Between a robot hand's palm and its thumb sits a swivelling bracket, one per hand, 100 a year. Origin on the swivel axis, z up, x toward the straight thumb.

- Shaft: 3.96 mm, turns with your part. Bearing faces at z -17.25 and 16.75.
- Swivel wheel: 6.2 mm high, below your part, its top at z -11; located by two 2 mm dowels at x ±4.2.
- Rope drum and its wheel: turn free on the shaft from z -6.8 to 10.1, largest radius 11 below z 5 and 7.6 above.
- Rope keeper: a cup over the drum, radius 8.5, its hub up to z 12.6. Its flat at x 7.7 lies against your part, so that it swivels with the thumb.
- Idler for the rope: on a 2.5 mm pin along y at x 11, z 8.9.
- Thumb hinge: 3 mm pin along y at x 24, z 0. The thumb's tongue, 15 mm wide over its bushes, is centred at y -7.
- Return spring: coiled round that hinge, 15.2 mm across. One leg lies along x at y -8.7, as far as x 15, and presses down on your part at z -7.6.
- Control link: 2 mm stud at x 17, z 7.6, in the rear cheek.
- Fixed stops: faces at x ±8.5, behind y 4, from z 13 up. Swivel is 90°.

The thumb presses upward with 20 N, 67 mm beyond its hinge, and the rope pulls 210 N.

The bracket has to hold a drum on one axis and a hinge on another, square to it, so I mill it from one piece of 7075.

Two lugs grip the shaft, 4 mm thick below and 4.1 mm above. The 19.6 mm between them takes the drum set with 0.2 mm of end room. An M2 set screw in the upper lug locks the shaft, and starts on a small flat milled into the sloping flank. The swivel wheel is dowelled under the lower lug.

Toward the thumb the part becomes a fork, 15.2 mm inside with 2.2 mm cheeks, the rear one 4.15 mm thick round the stud; the end of its floor is the thumb's opening stop. The idler's pin crosses it near the root.

One square corner on the upper lug serves both swivel stops. Its two faces lie 8.5 mm from the axis, so one meets the left stop at 0° and the other the right stop at 90°. The lower front edge is rounded by 3 mm.

CAD program (CadQuery, mm):

```python
"""Thumb carrier."""

import math
import cadquery as cq

DEEP_CORNER = 2.1  # inside corners left by a 4 mm cutter
HALF = 9.8  # half widths: digit,
FORK = 7.6  # inside of a fork,
THROAT = 5.6  # and the room between the cheeks of the link that swings in it
PIN = 3
TIGHT = -0.01
FIRM = -0.015
EYE_FRONT = 4.5
STOP = 7  # the thumb opens until its shoulder lands this far beyond the hinge
PIN_MOUTH, PIN_MOUTH_D = 9.5, 4.5  # countersink of a hinge screw
THUMB_STUD = (-7.6, -7)
LINK_PIN = 2
THUMB_DRUM_R = 7
SPRING_WIRE = 0.8
SPRING_R = 7.2
REST = SPRING_R + SPRING_WIRE / 2  # faces that the spring's legs press on
STEP = THROAT + 0.05  # as far as the stud, the rear cheek stands this far from the thumb's middle
THUMB_OUT, THUMB_PLANE = 24, -THUMB_DRUM_R
IDLER = (11, 8.9)  # it only keeps the rope down, which passes it straight
IDLER_PIN = 2.5
SHAFT = 4
THUMB_FACE = 4.9
THUMB_COLLAR = 1.3
SWIVEL_WHEEL = -17.2
DRUM_FLANGE_D = 22
LOWER_LUG, UPPER_LUG, LUG_R = (SWIVEL_WHEEL + THUMB_FACE + THUMB_COLLAR, -7), (12.6, 16.7), 6.3
CARRIER_FOOT, CARRIER_NOSE, CARRIER_ROUND = -9.3, 9.3, 3
CARRIER_CREASE, CARRIER_FALL = -2, 0.4  # below this z its front falls back so far toward the rounded edge
SPOT_FACE, SPOT_FACE_Y = 2.5, -7.5  # a flat in the sloping flank, this wide, on which the set screw's hole starts
THUMB_PIN_HEAD = 3.6
WHEEL_PINS = [(-4.2, 0), (4.2, 0)]
SWIVEL_STOP = 8.5
X, Y, Z = cq.Vector(1, 0, 0), cq.Vector(0, 1, 0), cq.Vector(0, 0, 1)
FAR = 200


def prism(plane, points, start=-FAR, end=FAR):
    """A prism through (u, v) corners, from start to end along the plane's normal; a third number rounds that corner."""
    spots, ends = [cq.Vector(p[0], p[1]) for p in points], []
    for k, p in enumerate(points):
        at, radius = spots[k], p[2] if len(p) > 2 else 0
        if not radius:
            ends.append((at, None, at))
            continue
        a, b = (spots[k - 1] - at).normalized(), (spots[(k + 1) % len(spots)] - at).normalized()
        half = a.getAngle(b) / 2
        back, middle = radius / math.tan(half), radius / math.sin(half) - radius
        ends.append((at + a * back, at + (a + b).normalized() * middle, at + b * back))
    last = ends[-1][2]
    sketch = cq.Workplane(plane).workplane(offset=start).moveTo(last.x, last.y)
    for first, middle, end_point in ends:
        if (first - last).Length > 1e-6:
            sketch = sketch.lineTo(first.x, first.y)
        if middle is not None:
            sketch = sketch.threePointArc((middle.x, middle.y), (end_point.x, end_point.y))
        last = end_point
    return sketch.close().extrude(end - start)


def panel(u0, u1, v0, v1, radius=0):
    return [(u0, v0, radius), (u1, v0, radius), (u1, v1, radius), (u0, v1, radius)]


def drill(body, holes):
    """Cuts holes given as (at, way, d, depth, sink)."""
    for at, way, d, depth, sink in holes:
        r, lip = d / 2, max(sink - d, 0) / 2
        profile = [(0, -0.6), (r + lip + 0.6, -0.6), (r, lip)] if lip else [(0, -0.6), (r, -0.6)]
        profile += [(r, depth + 0.05), (0, depth + 0.05)]
        plane = cq.Plane(origin=at, xDir=X, normal=X.cross(way))  # its y runs down the hole
        body = body.cut(cq.Workplane(plane).polyline(profile).close().revolve(360, (0, 0), (0, 1)))
    return body


CARRIER_FRONT, CARRIER_BACK = THUMB_PLANE - HALF, THUMB_PLANE + HALF
CARRIER_SLOT, CARRIER_STEP = 7.5, THUMB_OUT - EYE_FRONT - 0.6  # the fork begins here, and its back cheek is thicker as far as the stud
CARRIER_SIDE = [(-8, LOWER_LUG[0]), (-8, UPPER_LUG[1]), (CARRIER_SLOT, UPPER_LUG[1]), (21.5, CARRIER_NOSE, 4), (THUMB_OUT + CARRIER_NOSE, CARRIER_NOSE, CARRIER_NOSE),
                (THUMB_OUT + CARRIER_NOSE, -3.8, 6), (THUMB_OUT + STOP, -6.6), (THUMB_OUT + STOP, CARRIER_FOOT), (LUG_R + 0.2, CARRIER_FOOT), (LUG_R + 0.2, LOWER_LUG[0])]
CARRIER_PLAN = [(-LUG_R, LUG_R, LUG_R), (-LUG_R, -2.4, 6), (2.5, -12.6), (9, CARRIER_FRONT, 5), (40, CARRIER_FRONT),
                (40, CARRIER_BACK), (6.2, CARRIER_BACK, 2.6), (3.6, LUG_R, 4)]
CARRIER_CORNER = [(-SWIVEL_STOP, SWIVEL_STOP, 0.5), (-SWIVEL_STOP, 3, 3), (-5, -3.5), (3.6, 0), (3.6, 5.2), (-1, SWIVEL_STOP, 3)]
SHAFT_SCREW = sum(UPPER_LUG) / 2
CARRIER_HOLES = [((THUMB_OUT, CARRIER_FRONT, 0), Y, PIN, 2 * HALF, THUMB_PIN_HEAD), ((THUMB_OUT, THUMB_PLANE + PIN_MOUTH, 0), -Y, PIN, 1, PIN_MOUTH_D),
                 ((IDLER[0], CARRIER_FRONT, IDLER[1]), Y, IDLER_PIN + FIRM, 2 * HALF, IDLER_PIN + 0.4),
                 ((0, 0, UPPER_LUG[1]), -Z, SHAFT, UPPER_LUG[1] - LOWER_LUG[0], SHAFT + 0.5),
                 ((0, SPOT_FACE_Y, SHAFT_SCREW), Y, 2, 6.2, 0)]
CARRIER_DOWELS = [*(((x, y, LOWER_LUG[0]), Z, 2 + TIGHT, LOWER_LUG[1] - LOWER_LUG[0], 2.3) for x, y in WHEEL_PINS),
                  ((THUMB_OUT + THUMB_STUD[1], CARRIER_BACK, -THUMB_STUD[0]), -Y, LINK_PIN + TIGHT, HALF - STEP, LINK_PIN + 0.4)]
DRUM_ROOM = DRUM_FLANGE_D / 2 + 0.6


def make_thumb_carrier():
    # the normal of XZ is -y, so distances along it are -y too
    carrier = prism("XZ", CARRIER_SIDE, -LUG_R, -CARRIER_FRONT)
    carrier = carrier.intersect(prism("XY", CARRIER_PLAN))
    carrier = carrier.union(prism("XY", CARRIER_CORNER, *UPPER_LUG))  # it meets the fixed stops at both ends of the swivel
    carrier = carrier.cut(prism("XZ", panel(-FAR, 2.5, LOWER_LUG[1], UPPER_LUG[0], DEEP_CORNER)))  # room for wheel and drum
    drum_room = [(-20, LOWER_LUG[1]), (DRUM_ROOM + 0.6, LOWER_LUG[1], DEEP_CORNER), (DRUM_ROOM + 0.6, 5.9, DEEP_CORNER),
                 (CARRIER_SLOT + 0.3, 5.9), (CARRIER_SLOT + 0.3, UPPER_LUG[0], DEEP_CORNER), (-20, UPPER_LUG[0])]
    carrier = carrier.cut(prism("XZ", drum_room, -FAR, DRUM_ROOM))
    front, back = THUMB_PLANE - FORK, THUMB_PLANE + FORK  # the spring's leg presses on the fork's floor, and the link opens onto that floor's end
    fork = [(CARRIER_SLOT, front, 2.6), (FAR, front), (FAR, back), (CARRIER_STEP + 0.15, back, 2.6), (CARRIER_STEP - 0.45, THUMB_PLANE + STEP),
            (CARRIER_SLOT, THUMB_PLANE + STEP, 2.6)]
    carrier = carrier.cut(prism("XY", fork, -REST, FAR))
    carrier = carrier.cut(rounded_edge())
    spot_face = panel(-LUG_R, SPOT_FACE / 2, SHAFT_SCREW - SPOT_FACE / 2, SHAFT_SCREW + SPOT_FACE / 2, SPOT_FACE / 2)
    carrier = carrier.cut(prism("XZ", spot_face, -SPOT_FACE_Y, FAR))  # spot face, milled in from the side
    return drill(carrier, [*CARRIER_HOLES, *CARRIER_DOWELS])


def rounded_edge():
    y, z, r = CARRIER_FRONT + CARRIER_FALL, CARRIER_FOOT, CARRIER_ROUND
    middle = r - r / math.sqrt(2)
    return (
        cq.Workplane("YZ")
        .moveTo(y - 1, z - 3)
        .lineTo(y + r, z - 3)
        .lineTo(y + r, z)
        .threePointArc((y + middle, z + middle), (y, z + r))
        .lineTo(CARRIER_FRONT, CARRIER_CREASE)
        .lineTo(y - 1, CARRIER_CREASE)
        .close()
        .extrude(FAR, both=True)
    )


result = make_thumb_carrier()
```
